Behind a waiter robot's batteries, the 3 mm plastic skirt has an opening 280 mm wide and 248 mm high, closed by a 3 mm hatch that lies flush in it. This part backs the opening's right-hand edge: it supports the hatch and takes its two M4 x 10 screws. From the lower end of that edge, the screws lie 12 mm into the opening, at 28 and 220 mm up, measured straight across and straight up to where they meet the outer surface, and they stand square to it. The skirt is curved both ways, and its inner surface is supplied; near the edge it falls away forward by about 30 mm over a width of 38 mm. Batteries 181 mm wide come out through the middle and need 20 mm free on each side. The hatch is opened for every battery or fuse change, so the threads must last. 120 a year.

The seat has to follow a surface curved in two directions, which a bent strip can't do. Sintered PA12 takes the skirt's inner shape directly, 0.1 mm short of it for glue.

The rail is 38 mm wide: 16 mm are bonded behind the skirt, and 22 mm reach into the opening under the hatch. A battery in the middle has 49.5 mm on each side, so 27.5 mm stay free. At 228 mm the rail ends 10 mm short of the opening at top and bottom.

Screws cut straight into nylon would wear out with regular opening. Two 5 mm holes take M4 brass inserts, 6 mm long, melted in. The rail is 7.9 mm thick, enough to hold them over their full length. The holes go right through, which leaves room for the tip of the 10 mm screw, about 1 mm beyond the insert.

CAD program (CadQuery, mm):

```python
"""Right hatch rail, drawn where it sits in the robot: x runs to the robot's left, y to its back, z up from the floor.

The lower end of the opening's right-hand edge lies at x = -140, z = 222.
"""

import math
import cadquery as cq

WALL = 3
BOND = 0.1
MID = 28  # y of the seam between the body's front and back shells
BASE_R = 254
BODY_ROWS = [
    (130, 224, -213, 228, 1.2, 1.03),
    (250, 222, -211, 227, 1.2, 1.03),
    (390, 213, -205, 216, 1.3, 1.0),
    (515, 200, -195, 204, 1.4, 1.0),
    (620, 182, -175, 194, 1.45, 1.0),
]
SKIN_DRAFT, SECTION_STEP = 2.5, 13
CORNER_POWER = 10  # how crisply the flats run into the sides
HATCH_W = 280
HATCH_LOW = 222
HATCH_TOP = 470
HATCH_LAP = 16
HATCH_SCREWS = [(HATCH_W / 2 - 12, z) for z in (HATCH_LOW + 28, HATCH_TOP - 28)]


def tan(degrees):
    return math.tan(math.radians(degrees))


def polar(r, degrees):
    return r * math.cos(math.radians(degrees)), r * math.sin(math.radians(degrees))


def between(rows, at):
    """The row at any station, on curves that pass through the given rows without overshoot."""
    k = min(max(sum(r[0] <= at for r in rows) - 1, 0), len(rows) - 2)
    h = rows[k + 1][0] - rows[k][0]
    t, out = (at - rows[k][0]) / h, []
    for i in range(1, len(rows[0])):
        a, b, c = (
            (rows[j + 1][i] - rows[j][i]) / (rows[j + 1][0] - rows[j][0])
            for j in (max(k - 1, 0), k, min(k + 1, len(rows) - 2))
        )
        p, q = (2 * u * b / (u + b) if u * b > 0 else 0 for u in (a, c))
        bend = t * (1 - t) * ((p - b) * (1 - t) - (q - b) * t) if 0 <= t <= 1 else 0
        out.append(rows[k][i] + h * (b * t + bend))
    return out


def solve(miss, low, high):
    """Where miss changes its sign."""
    rising = miss(high) > miss(low)
    for _ in range(20):
        middle = (low + high) / 2
        low, high = (low, middle) if (miss(middle) > 0) == rising else (middle, high)
    return (low + high) / 2


def curve(points):
    return cq.Edge.makeSpline([cq.Vector(*p) for p in points], parameters=list(range(len(points))))


def skin_xy(turn, z):
    """The body's outline at height z: turn 0 is the left seam, 90 the back, -90 the front."""
    half, front, back, flat_front, flat_back = between(BODY_ROWS, z)
    u, v = polar(1, turn)
    depth, flat = (back - MID, flat_back) if v > 0 else (MID - front, flat_front)
    s = (math.hypot(u, v / flat) ** CORNER_POWER + (1 - flat**-CORNER_POWER) * v**CORNER_POWER) ** (-1 / CORNER_POWER)
    return (half - depth * abs(v) * s * tan(SKIN_DRAFT)) * u * s, MID + depth * v * s


def skin_normal(turn, z):
    (x0, y0), (x1, y1) = skin_xy(turn - 0.1, z), skin_xy(turn + 0.1, z)
    (x2, y2), (x3, y3) = skin_xy(turn, z - 0.05), skin_xy(turn, z + 0.05)
    n = (y1 - y0, x0 - x1, 10 * ((x1 - x0) * (y3 - y2) - (y1 - y0) * (x3 - x2)))
    return tuple(v / math.hypot(*n) for v in n)


def skin(turn, z, out=0):
    """The point at height z that lies so far outside the body's surface."""
    foot, n = z, (0, 0, 0)
    for _ in range(3 if out else 0):
        n = skin_normal(turn, foot)
        foot = z - out * n[2]
    x, y = skin_xy(turn, foot)
    return x + out * n[0], y + out * n[1], z


def levels(low, high):
    """Heights of the sections, closer where the surface levels off."""
    fine = [low + (high - low) * (1 - (1 - k / 600) ** 2) for k in range(601)]
    rims = [[skin(turn, z) for turn in (-90, 45)] for z in fine]
    run = [0]
    for a, b in zip(rims, rims[1:]):
        run.append(run[-1] + max(map(math.dist, a, b)) / SECTION_STEP)
    count = max(round(run[-1]), 4)
    inner = [next(z for z, r in zip(fine, run) if r > run[-1] * k / count) for k in range(1, count)]
    return [low, *inner, high]


def skin_points(z, out):
    """Points along the back of the body at height z, grown by out, from seam to seam."""
    points = [skin(180 * k / 24, z, out) for k in range(25)]
    for end in (0, -1):
        points[end] = (points[end][0], MID, z)
    return points


def layer(low, high, inner, outer):
    """What lies between two distances from the body's surface."""
    wires = []
    for z in levels(low, high):
        a, b = skin_points(z, outer), skin_points(z, inner)[::-1]
        edges = [
            curve(a),
            cq.Edge.makeLine(cq.Vector(*a[-1]), cq.Vector(*b[0])),
            curve(b),
            cq.Edge.makeLine(cq.Vector(*b[-1]), cq.Vector(*a[0])),
        ]
        wires.append(cq.Wire.assembleEdges(edges))
    return cq.Solid.makeLoft(wires)


def bore(x, z, d, deep=12, out=5):
    """A drill square to the body's back, from outside to so deep."""
    turn = solve(lambda turn: skin_xy(turn, z)[0] - x, 0, 180)
    way = cq.Vector(*skin_normal(turn, z))
    return cq.Solid.makeCylinder(d / 2, deep + out, cq.Vector(*skin(turn, z)) - way * deep, way)


left = cq.Workplane(obj=layer(HATCH_LOW + 10, HATCH_TOP - 10, -WALL - 8, -WALL - BOND)).intersect(
    cq.Workplane("XY").box(2 * HATCH_LAP + 6, 2 * BASE_R, 2 * HATCH_TOP).translate((HATCH_W / 2 - 3, 0, 0))
)
for x, z in HATCH_SCREWS:
    left = left.cut(cq.Workplane(obj=bore(x, z, 5, 15)))  # M4 heat-set inserts

result = left.mirror("YZ")
```
